Four of these stand at the corners of a 350 x 240 mm rectangle in the base of a delivery robot and hold a 3 mm steel deck 198 mm above a 6 mm base plate; both sheets have a 6.6 mm hole on the post's axis, countersunk on the plate's underside. Each carries up to a quarter of the laden robot's 57 kg, and when someone pushes the robot with 90 N at 900 mm height, a further 126 N along its axis and 23 N across it. The deck's edge runs 9.8 mm from the post's axis and nothing may stand out beyond it; the yearly need is 8,000.

The deck's edge allows a radius of 9.8 mm, so a 16 mm round bar fits with 1.8 mm to spare. It is drawn 6061 aluminium, faced to 198 mm and tapped M6 at both ends, with 12 mm of thread. Facing sets the length, which keeps the deck level. Round bar needs no alignment when it is screwed down.

Strength is no issue. Even as a cantilever, 23 N at 198 mm gives 4.6 Nm on about 400 mm³, or 12 MPa. The 16 mm diameter is there for stiffness and for a broad shoulder round the 6.6 mm holes. With both ends held, four posts let the deck sway by less than 0.1 mm under the 90 N push. Small chamfers at the ends keep burrs from lifting the post off its seat.

CAD program (CadQuery, mm):

```python
"""Base post."""

import math
import cadquery as cq

CLEARANCE = 25
PLATE_T = 6
PLATE_TOP = CLEARANCE + PLATE_T
BASE_DECK_Z = 229
POST_D = 16
ABOVE = (0, 0, 1)
BELOW = (0, 0, -1)


def tan(degrees):
    return math.tan(math.radians(degrees))


def spun(*outline):
    """The solid of a half section (radius, height) about z."""
    return cq.Workplane("XZ").polyline(outline).close().revolve(360, (0, 0), (0, 1))


CORE = {3: 2.5, 4: 3.3, 5: 4.2, 6: 5, 10: 8.5}  # tap drills


def tapped(d, depth, drilled, at, way):
    """A blind tapped hole with its drill's point."""
    r = CORE[d] / 2
    hole = spun((0, 0), (d / 2, 0), (d / 2, depth), (r, depth), (r, drilled), (0, drilled + r * tan(31)))
    return hole.val().moved(cq.Location(cq.Plane(origin=at, xDir=(1, 0, 0), normal=way)))


def post_outline(length):
    r = POST_D / 2
    return [(r - 0.5, 0), (r, 0.5), (r, length - 0.5), (r - 0.5, length)]


BASE_POST_L = BASE_DECK_Z - PLATE_TOP
END_THREAD, END_DRILL = 12, 16  # depths in both ends of the post
length = BASE_POST_L
top = 6

post = spun((0, 0), *post_outline(length), (0, length))
for d, z, way in ((6, 0, ABOVE), (top, length, BELOW)):
    post = post.cut(tapped(d, END_THREAD, END_DRILL, (0, 0, z), way))

result = post
```
